A welding transformer takes its cooling water through three 9 mm holes in a flat side face, in a row 24 mm apart. Your part brings three hoses to them. The hoses end in brass swivel elbows with M10×1 threads, 8 mm long, and each must sit over its own hole. In line with the row, 42 mm either side of the middle hole, the transformer has M6 threads. Beside the part, a plate and its screw heads stand 16 mm above the face, and one of the hoses has to cross that plate. The water, which also cools copper electrodes, runs at 4 l/min and 4 bar, and the joints must come apart for service without sealant on the face. 3,000 a year.

Each elbow sits straight over its hole, so the part needs only three through holes and no cross-drillings to plug. It is milled from brass bar and painted, and weighs 1.1 kg. In aluminium it would weigh only 0.4, but paint doesn't reach the bores, and water that runs through copper and brass pits bare aluminium until it leaks.

The block is 104 × 48 mm with 14 mm corners, and 30 thick, which lifts the elbows' seats 14 mm above the neighbouring screw heads. The holes are tapped M10×1 for 11 mm from the top and go on at the thread's core size.

Underneath, each has a recess 18 across and 2.4 deep for a 3 mm O-ring. At 24 mm pitch that leaves 6 mm of flat land between rings. Four bar pushes on each with about 100 N, which two M6 screws hold easily. Their heads sink into counterbores 7 mm deep.

The part in FreeCAD (millimetres):

```python
"""Water manifold, of brass, as its bores are bare to water that also runs through copper."""

import FreeCAD as App
import Part
from FreeCAD import Vector

CLEARANCE = {3: 3.4, 4: 4.5, 5: 5.5, 6: 6.6, 8: 9, 10: 11, 12: 13.5, 16: 17.5, 20: 24}
COUNTERBORE = {4: 8, 5: 10, 6: 11, 8: 15, 10: 18, 12: 20, 16: 26}
PORT_M = 10
PORT_PITCH = 1
PORT_THREAD = 11
CORD_GROOVE = (2.4, 4)
MANIFOLD = (60, 107, 48, 104, 30)  # x and y of its place in the assembly, not used here, as the middle hole is the origin; then wide, long, thick
PORT_CORD = 14  # diameter at the middle of the O-rings' cord
MANIFOLD_PORTS = [(0, 0), (0, 24), (0, -24)]  # flow, return, onward to the electrodes
MANIFOLD_BOLTS = [(0, -42), (0, 42)]
BOLT_M = 6
BOLT_GRIP = 23  # thickness clamped


def holes(points, diameter, bottom, top):
    """Upright cylinders to cut away, between two heights."""
    return [Part.makeCylinder(diameter / 2, top - bottom, Vector(x, y, bottom)) for x, y in points]


width, length, thickness = MANIFOLD[2:]

# outline
manifold = Part.makeBox(width, length, thickness, Vector(-width / 2, -length / 2, 0))
manifold = manifold.makeFillet(14, [e for e in manifold.Edges if e.BoundBox.ZLength > thickness / 2])

# hose nipples
tools = holes(MANIFOLD_PORTS, PORT_M - PORT_PITCH, -1, thickness - PORT_THREAD)
tools += holes(MANIFOLD_PORTS, PORT_M, thickness - PORT_THREAD, thickness)

# O-rings
tools += holes(MANIFOLD_PORTS, PORT_CORD + CORD_GROOVE[1], 0, CORD_GROOVE[0])

# screws
tools += holes(MANIFOLD_BOLTS, COUNTERBORE[BOLT_M], BOLT_GRIP, thickness)
tools += holes(MANIFOLD_BOLTS, CLEARANCE[BOLT_M], -1, BOLT_GRIP)

for tool in tools:
    manifold = manifold.cut(tool)

result = manifold.removeSplitter()
Part.show(result)
```
